- Carries the tyre of a small toy's driven wheel. 400,000 a year.
- Distances run outward from the chassis wall.
- It turns on an acetal clutch that is fixed to the axle: sleeve Ø3.8 from 0.15 to 5.5 mm, then a head Ø4.7 to 8.2 mm.
- Beside the head, from 5.5 to 8.2 mm, the clutch has two opposite spring arms. Each ends in a round pip of 0.7 radius; free, they span 10.2 mm, and each presses outward with about 8 N per mm.
- The hub must turn with the arms in normal running, and click past them at roughly 14 N mm when the toy is shoved.
- Tyre: rubbery ring, bore 11.7 when free, 4.6 wide, sitting from 2.8 to 7.4 mm.
- A leg covers the wheel from 9 mm on.
- A child's lean can put 100 N on it.

The pips need corners to rest in and slopes to climb, so the hub has a ten-sided recess with its corners on a 5 mm radius. From corner to flat a pip is pushed in by 0.21 mm, and with ten sides opposite pips always click together. The recess opens outward with a 0.3 mm chamfer. Its mouth is then 10.6 mm across corners, so the arms slip in easily with their pips turned to corners; across flats it is only 10.1 mm, and the pips catch on the edge. The chamfer should grow to 0.5 mm: the mouth is then 10.5 mm across flats, and takes the arms at any angle.

The 3.9 mm bore is 5.1 mm long. A 100 N lean acts close to its outer end, so the pressure there is well above the mean of 100 / (3.8 x 5.1) = 5 MPa and has to be tested. The bore's boss stops 0.1 mm short of the clutch's head.

Outside, the 12.2 mm rim stretches the tyre by 0.5 mm, so it needs no glue. A 0.8 mm flange stops it on the outer side, and the inner edge is rounded to let it on. With the flange at the open end, a two-plate mould parts there.

The model, in CadQuery:

```python
"""Hub. z = 0 is the tyre's inner face; the sleeve reaches in to the chassis, and the rim has the clutch's flats inside."""

import math
import cadquery as cq

RIB_DRAFT = 0.6
FIT = 0.1
LEAD_IN = 0.3
WHEEL_Y = 15.3
TYRE_W = 4.6
HUB_D = 12.2
HUB_FLANGE_T = 0.8
END_PLAY = 0.15
CLUTCH_D = 3.8
CLUTCH_Z = 2.7
HUB_FLATS, HUB_CORNER_R, HUB_WEB_T = 10, 5, 1.1
TRAY_Y = 12.5

sleeve, rim, top = TRAY_Y + 2 * END_PLAY - WHEEL_Y, HUB_D / 2, TYRE_W + HUB_FLANGE_T
bore = CLUTCH_D / 2 + FIT / 2
boss = bore + 1.05
draft = math.tan(math.radians(RIB_DRAFT))

body = (
    cq.Workplane("XZ")
    .polyline([(0, sleeve), (boss - 0.05, sleeve), (boss, 0), (rim - 0.08, 0), (rim, TYRE_W), (rim + 0.6, TYRE_W), (rim + 0.6, top), (0, top)])
    .close()
    .revolve(360, (0, 0, 0), (0, 1, 0))
    .edges(cq.selectors.RadiusNthSelector(1)).fillet(0.3)  # sleeve root
    .edges(cq.selectors.RadiusNthSelector(-3)).fillet(0.4)  # inner edge of the rim
)

# the flats narrow towards the web
depth = top - HUB_WEB_T
floor_r = HUB_CORNER_R - depth * draft / math.cos(math.pi / HUB_FLATS)
flats = (
    cq.Workplane("XY", origin=(0, 0, top))
    .polygon(HUB_FLATS, 2 * HUB_CORNER_R)
    .workplane(offset=-depth)
    .polygon(HUB_FLATS, 2 * floor_r)
    .loft(ruled=True, combine=False)
)
body = body.cut(flats).faces(">Z").edges("not %CIRCLE").chamfer(LEAD_IN)

boss_h = CLUTCH_Z - FIT - HUB_WEB_T
pin = cq.Solid.makeCone(boss, boss - boss_h * draft, boss_h, cq.Vector(0, 0, HUB_WEB_T))

result = (
    body.union(cq.Workplane(obj=pin))
    .faces(">Z").workplane(origin=(0, 0, 0))
    .hole(2 * bore)
)
```
